Front end of a small air cylinder; it guides the rod, admits air and carries the cylinder.

- Datum: the mounting web's rear seat, distances rearward. The web is 5.6 mm thick with a 15.95 hole; a 5/8-18 nut, 4.8 thick, pulls from the front. The seat's recess is 22.2 across.
- Rod 6.31 mm. Bought bush: 3/8 in outside and long, flange 11.9 x 1.6. Rod seal: 1/4 x 3/8 x 1/8 in.
- 1/8 NPT port facing up, centre at 11.7. The fitting must not touch the rod.
- Tube: bore 19.05, outside 20.3, its end rolled inward from 20.2 to 22.2. O-ring 16.5 x 1.5.
- The piston stops at 28.8 and must not strike.
- 17 bar, so 485 N on the joint. Oil mist.
- 1,000 a year.

Nearly everything here is round and must be concentric with the rod, so the head is turned from 6061-T6. Only the port needs the mill.

The nose is 12.7 mm long: thread, a 13.9 relief, and a 2 mm pilot that centres it in the web. At the relief, 485 N over 80 mm² gives 6 N/mm².

Seal and bush share one 9.525 bore without a step, behind a 15° lead-in, so the seal isn't cut on its way in. Behind them a 7.5 mm way leaves 12.9 mm² round the rod for air.

The port opens onto the rod. Its thread is cut 0.7 shallower than a full port, so a normally tight fitting stops about 1.4 above the rod.

The spigot has a 17.8 groove for the rolled tube and a 16.55 groove that squeezes the O-ring by a sixth. It ends 1 mm short of the piston.

The part in build123d (millimetres):

```python
"""Front head. The nose's tip lies on z = 0 and z runs rearward, so the brief's datum is at z = 12.7; up is +Y."""

from collections import namedtuple
from math import radians, tan
from build123d import *

Thread = namedtuple("Thread", "d pitch drill")
UNF_5_8 = Thread(5 / 8 * IN, IN / 18, 14.5)
PORT_D, PORT_TAPER, PORT_THREAD, PORT_LEAD, PORT_CHIPS = 10.24, 1 / 16, 7.8, 1.4, 2.0
NPTF_1_8 = Thread(round(PORT_D - PORT_TAPER * PORT_THREAD, 2), IN / 27, 11 / 32 * IN)
PORT_SINK_D, PORT_TAP, PORT_DRILL = PORT_D + 0.2, PORT_THREAD + PORT_LEAD, PORT_THREAD + PORT_LEAD + PORT_CHIPS
BORE = 3 / 4 * IN
EDGE, LEAD_IN = 0.3, 0.5  # broken edges; chamfers at seats and spigots
RAMP = tan(radians(15))  # slope of every lead-in that a seal passes
NOSE_L, NOSE_THREAD_L, NOSE_RELIEF_D, NOSE_PILOT_L = IN / 2, 8.2, 13.9, 2.0
HEAD_D, HEAD_END, LIP_L, HEAD_L = 21.6, 31.9, 1.0, 40.5
PORT_AT = 24.4
HEAD_PORT_PROUD = 0.7
HEAD_PORT_TAP = PORT_TAP - HEAD_PORT_PROUD
ROD_SEAL_D = 3 / 8 * IN
ROD_SEAL_ROOM = 3.6
ROD_SEAL_RAMP = 0.4
BUSH_L = 3 / 8 * IN
BUSH_FLANGE_T = IN / 16
BUSH_SINK_D, ROD_WAY_D = 12.1, 7.5  # the air passes along the rod, through 13 mm2
TUBE_D = 0.8 * IN
SPIGOT_D, ROLL_D, ROLL_W = BORE - 0.03, 17.8, 2.0
MARK_W, MARK_D = 0.6, 19.6
O_RING_CORD = 1.5
O_GROOVE_AT = 1.8
O_GROOVE_W = 2.0
O_GROOVE_D = BORE - 2 * 5 / 6 * O_RING_CORD  # squeezed by a sixth


def half_section(*points):
    """A turned outline from (radius, z) points."""
    with BuildSketch(Plane.XZ) as outline:
        Polygon(*points, align=None)
    return outline.sketch


def groove_flank(root, z):
    """One flank of a groove in a piece that fills the cylinder's bore."""
    with BuildSketch(Plane.XY.offset(z)) as flank:
        Circle(BORE / 2)
        Circle(root / 2, mode=Mode.SUBTRACT)
    return flank.sketch


HEAD_OUTLINE = [
    (UNF_5_8.d / 2 - 1, 0), (UNF_5_8.d / 2, 1), (UNF_5_8.d / 2, NOSE_THREAD_L), (NOSE_RELIEF_D / 2, NOSE_THREAD_L),
    (NOSE_RELIEF_D / 2, NOSE_L - NOSE_PILOT_L), (UNF_5_8.d / 2, NOSE_L - NOSE_PILOT_L), (UNF_5_8.d / 2, NOSE_L),
    (HEAD_D / 2 - LEAD_IN, NOSE_L), (HEAD_D / 2, NOSE_L + LEAD_IN), (HEAD_D / 2, HEAD_END - MARK_W - EDGE), (HEAD_D / 2 - EDGE, HEAD_END - MARK_W),
    (MARK_D / 2, HEAD_END - MARK_W), (MARK_D / 2, HEAD_END), (TUBE_D / 2, HEAD_END), (TUBE_D / 2, HEAD_END + LIP_L), (ROLL_D / 2, HEAD_END + LIP_L), (ROLL_D / 2, HEAD_END + LIP_L + ROLL_W),
    (SPIGOT_D / 2, HEAD_END + LIP_L + ROLL_W), (SPIGOT_D / 2, HEAD_L - LEAD_IN), (SPIGOT_D / 2 - LEAD_IN, HEAD_L)]
HEAD_BORE = [
    (BUSH_SINK_D / 2, 0), (BUSH_SINK_D / 2, BUSH_FLANGE_T), (ROD_SEAL_D / 2 + ROD_SEAL_RAMP, BUSH_FLANGE_T), (ROD_SEAL_D / 2, BUSH_FLANGE_T + ROD_SEAL_RAMP / RAMP),
    (ROD_SEAL_D / 2, BUSH_L + ROD_SEAL_ROOM), (ROD_WAY_D / 2, BUSH_L + ROD_SEAL_ROOM)]

with BuildPart() as head:
    revolve(half_section(*HEAD_OUTLINE, (ROD_WAY_D / 2, HEAD_L), *reversed(HEAD_BORE)), Axis.Z)
    extrude(groove_flank(O_GROOVE_D, HEAD_L - O_GROOVE_AT), -O_GROOVE_W, mode=Mode.SUBTRACT)
    # The port is drilled and tapped on into the rod's way
    with Locations(Plane((0, HEAD_D / 2, PORT_AT), z_dir=(0, 1, 0))):
        CounterSinkHole(NPTF_1_8.d / 2, PORT_SINK_D / 2, HEAD_PORT_TAP, 90)
        Hole(NPTF_1_8.drill / 2, PORT_DRILL)

result = head.part
```
